Please design the threaded piece that carries a prosthetic hook's stud in its wrist. Take z = 0 at the wrist's face, with +z toward the hook.

The stud is 1/2-20 UNF and reaches back to z = -15.8. The aluminium body around your piece has a 20 mm bore from z = -1 to its rear face at z = -19. Behind that there is room 27 mm across, down to z = -21. A lip closes the front to 17.2 mm.

A nylon friction sleeve must sit in your piece's front end. It is a hexagon 16 mm across flats, with corners of 1.5 mm radius, and 7.9 mm long. One flat faces +x. Two spring feet press inward at 60 degrees either side of +x, at radius 9.9 and from z = -7.5 to -1.1, with 600 N each. That force has to reach the sleeve. The sleeve mustn't turn.

The hook carries 60 N, 123 mm ahead of the face. The wrist gets wet. We need 200 a year.

The piece is both a bearing thread and a clamp. Phosphor bronze runs well against a stainless stud and is springy enough for the clamp. It is turned and tapped, and then milled at the front.

The rear is 20.03 mm across, for a press fit in the 20 mm bore. A 23 × 1.5 mm flange behind the body stops the hook from pulling it out forward. The thread starts at z = -9.2, so the stud has 6.6 mm in bronze, about five turns.

The front holds a hexagonal pocket 8 mm deep and 16.1 mm across flats, which keeps the sleeve from turning. A 0.5 mm saw cut at its floor frees the ring from the body as far as x = -6, and a gap beyond x = 6.4 opens it. That leaves two jaws, joined to the body only on the far side. They bend at the thin wall over the hexagon's corners and spread the feet's force over two flats. The ring is 19.8 mm across, so it moves freely in the bore.

The model, in FreeCAD:

```python
"""Wrist insert."""

import math

import FreeCAD as App
import Part
from FreeCAD import Vector

SPIGOT_END = -19
INSERT_D, INSERT_PRESS, INSERT_FRONT, INSERT_FLANGE_D, INSERT_FLANGE_T = 20, 0.03, -1.2, 23, 1.5
JAW_D, JAW_W, JAW_SAW, JAW_ROOT, JAW_TIP = 19.8, 7.5, 0.5, -6, 6.4
SLEEVE_AF = 16
SLEEVE_CORNER = 1.5
SLEEVE_PLAY = 0.05
STUD_D = 12.7


def turned(profile):
    """A closed outline of (radius, z) corners for a revolve."""
    points = [Vector(r, 0, z) for r, z in profile]
    return Part.Face(Part.makePolygon(points + points[:1]))


INSERT_R = (INSERT_D + INSERT_PRESS) / 2
SLEEVE_POCKET = JAW_W + JAW_SAW
INSERT_BACK, SLEEVE_BACK = SPIGOT_END - INSERT_FLANGE_T, INSERT_FRONT - SLEEVE_POCKET
INSERT_PROFILE = [(STUD_D / 2, INSERT_FRONT), (JAW_D / 2 - 0.3, INSERT_FRONT), (JAW_D / 2, INSERT_FRONT - 0.3), (JAW_D / 2, SLEEVE_BACK - 0.3),
                  (INSERT_R, SLEEVE_BACK - 1), (INSERT_R, SPIGOT_END), (INSERT_FLANGE_D / 2, SPIGOT_END), (INSERT_FLANGE_D / 2, INSERT_BACK), (STUD_D / 2, INSERT_BACK)]


def polar(radius, angle):
    return Vector(radius * math.cos(math.radians(angle)), radius * math.sin(math.radians(angle)), 0)


def sleeve_outline(play=0):
    """Six flats: two for the jaws, one that takes their thrust, and all but the one in the gap against turning."""
    corner_centre = (SLEEVE_AF / 2 - SLEEVE_CORNER) / math.cos(math.radians(30))
    corners = []
    for angle in range(30, 390, 60):
        centre = polar(corner_centre, angle)
        corners.append([centre + polar(SLEEVE_CORNER + play, angle + turn) for turn in (-30, 0, 30)])
    edges = []
    for i, (start, middle, end) in enumerate(corners):
        edges.append(Part.Arc(start, middle, end).toShape())
        edges.append(Part.LineSegment(end, corners[(i + 1) % 6][0]).toShape())
    return Part.Face(Part.Wire(edges))


# plain outside, for a press fit at the rear, 1/2-20 UNF inside; a gap and a saw cut free two jaws, which spread the spring feet's force over the sleeve
part = turned(INSERT_PROFILE).revolve(Vector(0, 0, 0), Vector(0, 0, 1), 360)
pocket = sleeve_outline(SLEEVE_PLAY).translated(Vector(0, 0, SLEEVE_BACK))
part = part.cut(pocket.extrude(Vector(0, 0, SLEEVE_POCKET)))
for x, height in ((JAW_TIP, SLEEVE_POCKET), (JAW_ROOT, JAW_SAW)):
    part = part.cut(Part.makeBox(JAW_D, 2 * JAW_D, height, Vector(x, -JAW_D, SLEEVE_BACK)))

result = part.removeSplitter()
Part.show(result)
```
